- Brings coolant back through a bent torch neck, and cools the current conductor beside it. Flow: 3 l/min from a 4 bar pump.
- Datum: the neck's rear seat, distances along its middle line.
- Rear end: at −7, to push open a shut-off valve. It passes an O-ring 5 × 1.5 at 11, and an insulator with a 5.1 mm hole from 15 to 31. Here it lies 14 below the middle line and 5.5 to one side.
- Brazed in 5.1 mm seats of copper blocks at 98 to 110 and 259 to 285. Here it lies 8.5 straight below the middle line.
- Front end: passes a second O-ring 5 × 1.5 at 286; its hole ends at 292.
- The middle line bends 30° downward on a 200 mm radius, from 114 to 219.
- The rear end is plugged in at every neck change. Yearly need: 300.

The O-rings and seats fix 5 mm outside. Copper is the natural choice: it brazes to the copper blocks and takes heat from them.

A 0.8 mm wall leaves a 3.4 mm bore, so 3 l/min flow at 50 cm³/s / 9.1 mm² = 5.5 m/s. That is fast, but the run is only about 290 mm long; its pressure loss is to be tested. It is also over twice the 2.5 m/s or so to which copper pipe is usually held against erosion, and a short run does not help there: wear inside the bends is to be tested too.

The tube must step 7.8 mm from its port to its place beside the conductor. It does so in a 20° joggle with 20 mm radii, four diameters, which keeps the bore open. The joggle starts at about 34, just after the insulator, and is over by 62, well before the first block.

The long bend follows the neck 8.5 mm inside its middle line, so its radius is 191.5 mm. The front end stops at 288, past its O-ring and short of the hole's end. Both ends have 0.4 mm chamfers, so that they enter the O-rings without cutting them.

The part in build123d (millimetres):

```python
"""Return tube. X runs forward along the straight rear part of the neck's middle line, Z up; the neck's rear seat is at x = 98."""

import math
from build123d import *

X = Vector(1, 0, 0)
Y = Vector(0, 1, 0)
CUT = Mode.SUBTRACT


def tan(degrees):
    return math.tan(math.radians(degrees))


def corners(points):
    """Each corner of a polygon as the points where it is entered, passed and left. A third number rounds it (+) or chamfers it (-)."""
    out = []
    for before, here, after in zip([points[-1], *points], points, [*points[1:], points[0]]):
        p, size = Vector(*here[:2]), here[2] if len(here) > 2 else 0
        a, b = (Vector(*before[:2]) - p).normalized(), (Vector(*after[:2]) - p).normalized()
        half = math.acos(max(-1, min(1, a.dot(b)))) / 2
        if size > 0:
            run = size / math.tan(half)
            out.append((p + a * run, p + (a + b).normalized() * (size / math.sin(half) - size), p + b * run))
        else:
            out.append((p - a * size, None, p - b * size))
    return out


def along(point, way, x_dir=None):
    """The place at a point whose z runs that way."""
    way = Vector(way)
    return Location(Plane(point, x_dir or (Y if abs(way.X) > 0.9 else X - way * way.X), way))


def strip_line(path, plane=Plane.XZ):
    """The middle of a strip along a path of (x, z, bend radius)."""
    turns, edges = corners(path), []
    for (_, _, leave), (enter, middle, on) in zip(turns, turns[1:]):
        edges += [Edge.make_line(leave, enter), *([Edge.make_three_point_arc(enter, middle, on)] if middle is not None else [])]
    return plane * Wire(edges)


COUPLING_Z = 98
COOLANT = (5, 0.8)
COOLANT_Z = 8.5
TUBE_LEAD_IN = 0.4  # at both ends of each tube that passes an O-ring
COOLANT_AT = [(0, s * COOLANT_Z) for s in (-1, 1)]
COOLANT_PORTS = [(s * 5.5, s * 14) for s in (-1, 1)]
PINS_Z = COUPLING_Z - 7
NECK_BEND = 30
NECK_BEND_AT = 212
NECK_BEND_R = 200
NOZZLE_AT = 367
NECK_STRAIGHT = NECK_BEND_AT + NECK_BEND_R * math.radians(NECK_BEND)


def neck_at(s, y=0, z=0):
    """The place on the neck with z forward and y upward."""
    angle = math.degrees((min(max(s, NECK_BEND_AT), NECK_STRAIGHT) - NECK_BEND_AT) / NECK_BEND_R)
    beyond = min(s - NECK_BEND_AT, 0) + max(s - NECK_STRAIGHT, 0)
    return Pos(NECK_BEND_AT, 0, -NECK_BEND_R) * Rot(0, angle, 0) * along((beyond, y, NECK_BEND_R + z), X)


BLOCK_FACE = 16
TUBE_ENTRY = 3
COOLANT_S = (PINS_Z, NOZZLE_AT + BLOCK_FACE + TUBE_ENTRY)
JOGGLE_S, JOGGLE_ANGLE, JOGGLE_R = 135, 20, 20  # the coolant tubes step in from their ports


def neck_line(start, end, y, z):
    """Straight, bend and straight of a tube that lies so far off the neck's middle."""
    at = lambda s: neck_at(s, y, z).position
    return [Edge.make_line(at(start), at(NECK_BEND_AT)), Edge.make_three_point_arc(at(NECK_BEND_AT), at(NECK_BEND_AT + 50), at(NECK_STRAIGHT)), Edge.make_line(at(NECK_STRAIGHT), at(end))]


def coolant_line(s):
    """The middle of the upper (1) or the lower (-1) coolant tube."""
    port = Vector(0, *COOLANT_PORTS[s > 0])
    inward = Vector(0, *COOLANT_AT[s > 0]) - port
    path = [(COOLANT_S[0], 0), (JOGGLE_S, 0, JOGGLE_R), (JOGGLE_S + inward.length / tan(JOGGLE_ANGLE), inward.length, JOGGLE_R), (NECK_BEND_AT, inward.length)]
    return [*strip_line(path, Plane(port, X, X.cross(inward))).edges().sort_by(Axis.X), *neck_line(*COOLANT_S, 0, s * COOLANT_Z)[1:]]


def bent_tube(edges, d, wall, lead_in=0):
    with BuildPart() as tube:
        with BuildSketch(Plane(edges[0] @ 0, z_dir=edges[0] % 0)):
            Circle(d / 2)
            Circle(d / 2 - wall, mode=CUT)
        sweep(path=Wire(edges))
        if lead_in:
            chamfer([end.outer_wire().edge() for end in tube.faces().filter_by(GeomType.PLANE)], lead_in)
    return tube.part


result = bent_tube(coolant_line(-1), *COOLANT, TUBE_LEAD_IN)
```
